Inside an instrument cabinet a small service shelf stands on four of these, one near each corner. The part rises from a 20 mm aluminium base and holds the shelf's underside 107 mm above it. On the part's axis, the base has a 5.5 mm hole, countersunk below, and the 4 mm shelf has a plain 5.5 mm hole. The shelf takes light parts during service, but a hand may lean on one corner, so allow 50 N straight down on a single post. The chamber is dry and must stay free of dust and flakes. With four to a cabinet, 80 are needed a year.

The load is no problem: 50 N on 14 × 14 mm is 0.26 MPa. What sets the section is a firm foot and enough metal round a thread. I take 14 mm square bar in 6061-T6, which leaves 4.5 mm of wall beside an M5 thread.

The bar is sawn to 107 mm, so there is no turning or milling, and all four posts must be cut at one stop setting to let the shelf sit flat. Both ends are tapped M5, 14 mm deep. From below, a 30 mm countersunk screw passes the base and enters by 10 mm. From above, a 16 mm screw passes the shelf and enters by 12 mm. The posts are anodised, which leaves a hard, clean surface.

The model, in CadQuery:

```python
"""Shelf post."""

import cadquery as cq

PITCH = {1.6: 0.35, 2: 0.4, 2.5: 0.45, 3: 0.5, 4: 0.7, 5: 0.8, 6: 1, 8: 1.25, 10: 1.5}


def tapped(body, face, m, depth):
    pitch = PITCH[m]
    core = round(round((m - pitch) * 20 + 0.01) / 20, 2)
    return body.faces(face).workplane(origin=(0, 0, 0)).cboreHole(core, m, depth, depth + 2 * pitch)


SHELF_POST = 14
SHELF_POST_L = 107

post = cq.Workplane("XY").box(SHELF_POST, SHELF_POST, SHELF_POST_L, centered=(True, True, False))
post = tapped(post, "<Z", 5, 14)
post = tapped(post, ">Z", 5, 14)

result = post
```
